This is the lower of two plates that clamp the four arms of a small quadcopter, and it also floors the camera bay. From the frame's centre, with y pointing aft, M3 arm bolts pass at (±15.25, ±15.25) and (±22.2, ±19.8), each pulling 1,000 N. M3 screws for camera-bay posts come at (±12.5, -67) and (±12.5, -28), and board screws at (±10, ±10). Two upright camera plates, 2 mm thick, drop tabs 5.45 mm long at x ±12.05, y -59.85 and -35.15. A central key sinks 1 mm into the upper face: it has four tongues 4 mm wide, 33.1 degrees from the x axis, and measures 14.8 x 18.3 mm. Cable ties pass at (±20.6, -9.3). Each motor lifts 15 N, 83 mm beyond its outer bolt. Stray wires may touch the plate, low mass and cost matter, and 3,000 are needed a year.

The plate has to spread four arm clamps and locate everything in the nose, without conducting. Phenolic laminate insulates and is cheap, and routing cuts every feature from one side. I take 2.5 mm, which leaves 1.5 mm under the 1 mm key seat. The seat follows the key with 0.05 mm all round and a 0.3 mm lead-in.

Four lobes reach about 6 mm past the outer bolts, so the arms are backed beyond their clamps. Between the lobes the outline draws in, and four windows take out mass along the nose.

Screw holes are 3.2 mm. The tab slots are 5.5 x 2.1 mm, close along their length so that the camera plates can't shift. A round cutter can't leave square corners, so 1.1 mm reliefs let the tabs in. Open notches at the waist give the cable ties a way past the edge.

The model, in CadQuery:

```python
"""Front plate."""

import math
import cadquery as cq

ARM_T = 5.5
BOTTOM_T = 2.5
KEY_T = 7
LEAD_IN = 0.3  # round the key's seat; the plate's edges are broken by as much, but drawn sharp
M3_HOLE = 3.2
STANDOFF_X = 12.5
FRONT_ROWS = (-67, -28)
STACK_PITCH = 30.5
SMALL_STACK_PITCH = 20
MOTOR_X, MOTOR_Y = 91.5, 65
ARM_ANGLE = math.atan2(MOTOR_Y - STACK_PITCH / 2, MOTOR_X - STACK_PITCH / 2)
BOLT_SPACING = 8.3
KEY_W, KEY_L, KEY_R = 5, 12, 1.7  # across the waist, between the crotches, at the corners
TONGUE_W, TONGUE_L = 4, 7
KEY_END_ROOM = 0.5  # the plates clamp the arms and never the key, however the sheets' thicknesses fall
KEY_SEAT_DEPTH = (KEY_T + KEY_END_ROOM - ARM_T) / 2
ROOT_GAP = 0.05  # between neighbouring roots, and round the key in the forks and seats
FRONT_OUTLINE = [(0, -72.2, 20), (16, -70.3, 3.5), (16, -36.5, 28), (30.5, -20, 7), (15.5, -1, 18),
                 (31, 20, 6), (20.5, 28.5, 6), (0, 17, 6)]  # the two rear lobes lie under the arms
FRONT_WINDOWS = [[(0, -65.4, 2), (6.5, -61, 2.5), (0, -42.5, 1.6)],
                 [(0, -27.5, 2), (4.2, -25, 2), (5.8, -18.5, 2), (0, -15, 2)]]
FRONT_SIDE_WINDOWS = [[(3.8, -30, 1.5), (3.8, -40.5, 3), (10.1, -55, 1.1), (10.1, -44, 3), (7.2, -31, 1.4)]]
WAIST_TIE = (20.6, -9.3, 115)
TIE_L, TIE_W = 4, 1.5
TIE_ROOM, TIE_NOTCH_L, TIE_NOTCH_R = 0.5, 8, 1.7  # notches in the arms and this plate, under the waist slots that hold the cable ties in the upper plate
CAMERA_W = 22
SLOT_L, SLOT_W, RELIEF_D = 5.5, 2.1, 1.1
DOG_BONE = 0.35  # a relief's centre lies this far from both faces of a square corner
SIDE_X = (CAMERA_W + SLOT_W) / 2
BAY_Y = sum(FRONT_ROWS) / 2
TAB_PITCH = 24.7


def both_sides(x, ys):
    return [(side * x, y) for y in ys for side in (1, -1)]


def square(pitch, y=0):
    return both_sides(pitch / 2, (y - pitch / 2, y + pitch / 2))


OUTER_BOLT_X = STACK_PITCH / 2 + BOLT_SPACING * math.cos(ARM_ANGLE)
OUTER_BOLT_Y = STACK_PITCH / 2 + BOLT_SPACING * math.sin(ARM_ANGLE)
OUTER_BOLTS = both_sides(OUTER_BOLT_X, (-OUTER_BOLT_Y, OUTER_BOLT_Y))
STACK_BOLTS = square(STACK_PITCH)
FRONT_STANDOFFS = both_sides(STANDOFF_X, FRONT_ROWS)
TAB_SLOTS = both_sides(SIDE_X, (BAY_Y - TAB_PITCH / 2, BAY_Y + TAB_PITCH / 2))


def profile(corners):
    """A closed outline of straight lines, rounded at each corner."""
    outline = cq.Wire.makePolygon([cq.Vector(x, y, 0) for x, y, _ in corners], close=True)
    face = cq.Face.makeFromWires(outline)
    for x, y, radius in corners:
        if radius:
            corner = min(face.Vertices(), key=lambda v: (v.Center() - cq.Vector(x, y, 0)).Length)
            face = face.fillet2D(radius, [corner])
    return face.outerWire()


def mirrored(corners):
    return [(-x, y, r) for x, y, r in reversed(corners) if x]


def symmetric(half):
    return profile(half + mirrored(half))


def windows(middle, sides):
    """Windows on the centre line, and pairs beside it."""
    return ([symmetric(half) for half in middle]
            + [profile(corners) for corners in sides]
            + [profile(mirrored(corners)) for corners in sides])


def tab_reliefs():
    """Centres of the tab slots' reliefs, at both ends of their inner flank and in their outer corners."""
    points = []
    for x, y in TAB_SLOTS:
        inward = -math.copysign(1, x)
        for end in (1, -1):
            points.append((x + inward * SLOT_W / 2, y + end * (SLOT_L - RELIEF_D) / 2))
            points.append((x + inward * (DOG_BONE - SLOT_W / 2), y + end * (SLOT_L / 2 - DOG_BONE)))
    return points


def tie_notch(x, y, angle):
    """Room for a tie under a waist slot, open to the edge of the frame."""
    return (
        cq.Workplane("XY")
        .box(TIE_L + 2 * TIE_ROOM, TIE_NOTCH_L, BOTTOM_T, centered=(True, True, False))
        .edges("|Z").fillet(TIE_NOTCH_R)
        .translate((0, TIE_W / 2 + TIE_ROOM - TIE_NOTCH_L / 2, 0))
        .rotate((0, 0, 0), (0, 0, 1), angle)
        .translate((x, y, 0))
    )


def tongue(gap):
    """The key's corners in the +x +y quarter, gap outside it: crotch, both corners of the tongue's tip, waist."""
    along = cq.Vector(math.cos(ARM_ANGLE), math.sin(ARM_ANGLE), 0)
    across = cq.Vector(math.sin(ARM_ANGLE), -math.cos(ARM_ANGLE), 0)
    outer = cq.Vector(0, KEY_L / 2, 0) + along * (TONGUE_L + gap) - across * gap
    inner = outer + across * (TONGUE_W + 2 * gap)
    crotch, waist = (tip - along * ((tip.x - x) / along.x) for tip, x in ((outer, 0), (inner, KEY_W / 2 + gap)))
    return [(0, crotch.y), (outer.x, outer.y), (inner.x, inner.y), (waist.x, waist.y)]


def key_outline(gap=0):
    quarter = [(x, y, KEY_R + side * gap) for (x, y), side in zip(tongue(gap), (-1, 1, 1, -1))]
    return symmetric(quarter + [(x, -y, r) for x, y, r in reversed(quarter)])


def key_seat():
    """The pocket that locates and clocks the key in a bottom plate, sunk from z = 0"""
    seat = cq.Workplane("XY").newObject([key_outline(ROOT_GAP)]).toPending().extrude(-KEY_SEAT_DEPTH)
    lead_in = (
        cq.Workplane("XY")
        .newObject([key_outline(ROOT_GAP + LEAD_IN)]).toPending()
        .extrude(-LEAD_IN, taper=45)
    )
    return seat.union(lead_in)


notch = tie_notch(*WAIST_TIE)

plate = cq.Workplane("XY").newObject([symmetric(FRONT_OUTLINE)]).toPending().extrude(BOTTOM_T)
plate = (
    plate
    .newObject(windows(FRONT_WINDOWS, FRONT_SIDE_WINDOWS)).toPending().cutBlind(BOTTOM_T)
    .pushPoints(TAB_SLOTS).rect(SLOT_W, SLOT_L).cutBlind(BOTTOM_T)
    .pushPoints(tab_reliefs()).circle(RELIEF_D / 2).cutBlind(BOTTOM_T)
    .cut(notch)
    .cut(notch.mirror("YZ"))
    .cut(key_seat().translate((0, 0, BOTTOM_T)))
    .pushPoints(OUTER_BOLTS + STACK_BOLTS + square(SMALL_STACK_PITCH) + FRONT_STANDOFFS)
    .circle(M3_HOLE / 2).cutBlind(BOTTOM_T)
)

result = plate
```
